Two LC plugs sit side by side at 6.25 mm pitch, and each needs its own bend relief for a 3.0 mm cable. The two must not rub when the plugs float in their ports.

x starts at the plug's rear face and runs along the cable. The relief is pushed over a crimped sleeve, 4.19 in diameter from 0 to 4.0. A shrunk tube continues at 4.19 from 5.0 to 7.4, then drops to 3.33 by 8.4 and ends at 13.4. The fit on these must hold by itself. Everything has to end by x = 43.

The cable should not bend below 30 mm radius under a hand's sideways tug, from -20 to +50 C. Quantity 200,000 yearly.

Pitch sets the diameter: at 5.8 the pair keeps a gap of 0.45. Over the seat the sleeve swells each boot to about 6.0, which leaves some 0.2 there. The material is TPE, which stretches over the sleeve and stays soft in the cold. It is moulded on a core pin that draws out at the wide end.

The seat is 3.89 in diameter and 7.4 long, 0.3 under the sleeve, so it holds by friction along most of its length. A cone at the mouth helps it on. Behind the seat the bore is clear of cable and shrunk tube, so both can bend. The last 2.0 closes to 2.8 and steadies the cable.

The boot is 31.8 long. It stays at 5.8 for the first half, then tapers to 4.1 over the last 16. Four pairs of 0.6 slots in the tapered part, alternately at right angles, leave 2.2 webs and soften it both ways. The bend radius still has to be tested.

The part in OpenSCAD (millimetres):

```openscad
// LC boot. Here x runs from the plug's nose; the plug's rear face is at x = 21.6.

$fn = 96;
eps = 0.01;

PLAY = 0.1;
CABLE_D = 3;
SLEEVE_WALL = 0.4;
CRIMP = 0.3;
KNURL_BITE = 0.08;
LC_BODY_X = [11, 21.6];
LC_POST_D = 3.4;
LC_SLEEVE_END = 29;
LC_BOOT_END = 53.4;
LC_BOOT_D = 5.8;
LC_BOOT_TAPER = 16;
LC_SLOT_W = 0.6;
LC_SLOTS = [4.8, 6.4, 9.6, 11.2];  // from the boot's end
BOOT_TIP_D = 4.1;
BOOT_WEB = 2.2;
BOOT_GRIP = 0.3;
BOOT_TIP_GRIP = 0.2;

// Revolves an outline of [x, diameter] about the plug's axis.
module turned(outline) {
    rotate([0, 90, 0])
        rotate_extrude()
            polygon([for (p = outline) [p[1] / 2, p[0]]]);
}

// A box from x0 to x1, centred on y and z.
module block(x0, x1, w, h, y = 0, z = 0) {
    translate([x0, y - w / 2, z - h / 2])
        cube([x1 - x0, w, h]);
}

// The outside of a sleeve with the same metal, closed to that bore.
function crimped(open_bore, d, bore) = sqrt(d^2 - open_bore^2 + bore^2);

LC_SLEEVE_D = crimped(
    LC_POST_D + CRIMP,
    LC_POST_D + 2 * SLEEVE_WALL + CRIMP,
    LC_POST_D - KNURL_BITE
);

// The room in a boot: its seat on the crimp sleeve, with a lead-in; free where it bends; snug on the cable at its tip.
module boot_core(front, seat_end, mouth, end) {
    tip = CABLE_D - BOOT_TIP_GRIP;
    turned([
        [front - eps, 0],
        [end + eps, 0],
        [end + eps, tip],
        [end - 2, tip],
        [end - 3, CABLE_D + PLAY],
        [seat_end + 5, CABLE_D + 0.6],
        [seat_end, mouth],
        [front + 0.6, mouth],
        [front, mouth + 0.7],
        [front - eps, mouth + 0.7]
    ]);
}

module lc_boot_core() {
    boot_core(LC_BODY_X[1], LC_SLEEVE_END, LC_SLEEVE_D - BOOT_GRIP, LC_BOOT_END);
}

module lc_boot() {
    outside = [[LC_BODY_X[1], LC_BOOT_D], [LC_BOOT_END - LC_BOOT_TAPER, LC_BOOT_D]];
    end = LC_BOOT_END;
    reach = 8;

    difference() {
        turned(concat([[end, BOOT_TIP_D], [end, 0], [outside[0][0], 0]], outside));

        for (k = [0 : len(LC_SLOTS) - 1], side = [1, -1]) {
            x = end - LC_SLOTS[k];
            off = side * (BOOT_WEB + reach) / 2;
            block(x - LC_SLOT_W / 2, x + LC_SLOT_W / 2, reach, reach,
                  y = off * (k % 2), z = off * (1 - k % 2));
        }

        lc_boot_core();
    }
}

lc_boot();
```
